- Needed: 100 a year, for the tail end of a survey drone.
- The part closes the body round the pusher motor and lets the cooling air out past it.
- Datum: motor axis where it crosses the seam with the tail cone; distances run aft.
- Tail cone at the seam: squarish oval, 56 wide, 27 above the axis and 28 below.
- Motor: 43 diameter, from 3 to 47 aft, turning on its outside.
- Motor mount: 3 thick, with four diagonal arms that reach 28.5 from the axis.
- Fixing points: one lug on each side at axis height, for a 2.2 mm tapping screw 5 aft of the seam.
- Propeller blades sweep from 43 aft, so end by 40.
- It carries only its own weight and the airflow, in light rain, and comes off for motor service.

This is a light fairing with almost no load, but its section changes from a squarish oval to a rounder one. Sintered PA12 gives that shape without a forming tool, and white paint matches it to the body.

The wall is 1 mm, since the cowl carries only itself. The piece is 36 mm long and ends well ahead of the blades. It narrows to 52 mm across at the rear. That leaves about 3.5 mm round the 43 mm motor, so the bell turns freely and air escapes through the ring. At a reach of 28.5 mm the mount's two lower diagonal arms clear the wall by about 0.6 mm, but the upper two foul it by about 0.1 mm: at the mount's aft face the inside lies about 28.4 mm from the axis there. So I ask the mount's designer to shorten all four arms by 0.5 mm, to 28 mm, with their ends still round. That leaves the upper ones about 0.4 mm for the scatter of sintering. Hollowing the cowl by the same 0.5 mm instead would take half of its 1 mm wall. The cowl is drawn for the shortened arms and doesn't fit over longer ones.

Two plain 2.4 mm holes, one on each side, take the tapping screws into the lugs. With both screws out the cowl slides straight aft once the propeller is off. It has no inner ribs or flanges, which would stand in the way of the air and the motor.

CAD program (FreeCAD, mm):

```python
"""Cowl, drawn in the aircraft's place: +x is left, +y aft and +z up. The brief's datum lies at x = 0, y = 678, z = 156."""

import math
import FreeCAD as App
import Part
from FreeCAD import Vector

GLUE = 0.1  # here the gap to the tail cone at the seam; the cowl isn't bonded
CLEAR_TAPPING = 2.4
HULL = (  # y, half width, belly, back, fullness above and below
    (-405, 0, 164, 164, 2.2, 2.2), (-400, 14, 150, 177, 2.2, 2.3), (-385, 30, 134, 192, 2.3, 2.5),
    (-355, 45, 122, 208, 2.4, 2.7), (-300, 60, 113, 226, 2.5, 2.8), (-220, 71, 105, 243, 2.5, 2.8),
    (-140, 76, 99, 251, 2.5, 2.8), (-70, 77, 97, 252, 2.5, 2.8), (0, 76, 98, 250, 2.5, 2.8),
    (120, 70, 103, 240, 2.5, 2.8), (250, 59, 108, 226, 2.5, 2.8), (400, 46, 113, 210, 2.5, 2.8),
    (550, 36, 119, 194, 2.6, 2.8), (678, 28, 128, 183, 2.7, 2.7), (714, 26, 130, 182, 2.3, 2.3))
WALL = 1
COWL_SEAM = 678
PUSHER_Z = 156
COWL_SCREW_Y = 683


def blend(xs, ys, x):
    """The value at x on a smooth curve through the points that never overshoots them."""
    rates = [(b - a) / (v - u) for a, b, u, v in zip(ys, ys[1:], xs, xs[1:])]
    slopes = [rates[0], *(2 * p * q / (p + q) if p * q > 0 else 0 for p, q in zip(rates, rates[1:])), rates[-1]]
    k = min(max(sum(v <= x for v in xs) - 1, 0), len(rates) - 1)
    h = xs[k + 1] - xs[k]
    t = (x - xs[k]) / h
    return (1 + 2 * t) * (1 - t) ** 2 * ys[k] + t * (1 - t) ** 2 * h * slopes[k] + t * t * (3 - 2 * t) * ys[k + 1] + t * t * (t - 1) * h * slopes[k + 1]


def row_at(rows, x):
    xs, *columns = zip(*rows)
    return [blend(xs, column, x) for column in columns]


def station(rows, y, wall=0):
    """Half width, belly, back and fullness of a round-nosed body at y, wall inside its surface."""
    rooted = [(math.sqrt(row[0] - rows[0][0]), *row[1:]) for row in rows]
    outer = lambda at: row_at(rooted, math.sqrt(max(at - rows[0][0], 0)))
    ball = [(outer(y + wall * math.sin(k / 10)), wall * math.cos(k / 10)) for k in range(-15, 16)] if wall else [(outer(y), 0)]
    return (min(r[0] - d for r, d in ball), max(r[1] + d for r, d in ball), min(r[2] - d for r, d in ball), *outer(y)[3:])


def oval(rows, y, wall=0):
    """Points x, z round a body's section, from the keel."""
    half, low, high, above, below = station(rows, y, wall)
    for k in range(32):
        c, s = math.sin(k * math.pi / 16), -math.cos(k * math.pi / 16)
        n = above if s > 0 else below
        r = (abs(c) ** n + abs(s) ** n) ** (-1 / n)
        yield half * r * c, (low + high) / 2 + (high - low) / 2 * r * s


def ring(points):
    curve = Part.BSplineCurve()
    curve.interpolate(Points=points, PeriodicFlag=True, Parameters=[float(k) for k in range(len(points) + 1)])
    return Part.Wire([curve.toShape()])


def hull_stations(rows, wall=0):
    """Where a body's sections stand: close together at its nose."""
    nose, end = rows[0][0] + wall + 0.2, rows[-1][0] + wall
    count, even = 36, 0.02
    return [nose + (end - nose) * (even * k / count + (1 - even) * (k / count) ** 2) for k in range(count + 1)]


def streamline(rows, wall=0):
    """A round-nosed body along y; with wall, the room inside it, which runs past its open end."""
    rings = [ring([Vector(x, y, z) for x, z in oval(rows, y, wall)]) for y in hull_stations(rows, wall)]
    return Part.makeLoft(rings, True, False, False, 8)


def hull(wall=0):
    return streamline(HULL, wall)


def hull_x(y, z):
    """Half the fuselage's width at y, z; nought beyond its outline."""
    half, low, high, above, below = station(HULL, y)
    up = (2 * z - low - high) / (high - low)
    n = above if up > 0 else below
    return half * max(1 - abs(up) ** n, 0) ** (1 / n)


def on_hull(y, z):
    """A point on the fuselage's left side, and the direction outward."""
    at = lambda v, w: Vector(hull_x(v, w), v, w)
    outward = (at(y + 1, z) - at(y - 1, z)).cross(at(y, z + 1) - at(y, z - 1))
    outward.normalize()
    return at(y, z), outward


point, outward = on_hull(COWL_SCREW_Y, PUSHER_Z)
screw = Part.makeCylinder(CLEAR_TAPPING / 2, 6, point - outward * 3, outward)

start, end = COWL_SEAM + GLUE, HULL[-1][0] - 0.2
slab = Part.makeBox(4000, end - start, 4000, Vector(-2000, start, -2000))

cowl = hull().common(slab)
cowl = cowl.cut(hull(WALL))
cowl = cowl.cut(screw)
cowl = cowl.cut(screw.mirror(Vector(0, 0, 0), Vector(1, 0, 0)))

result = cowl
Part.show(result)
```
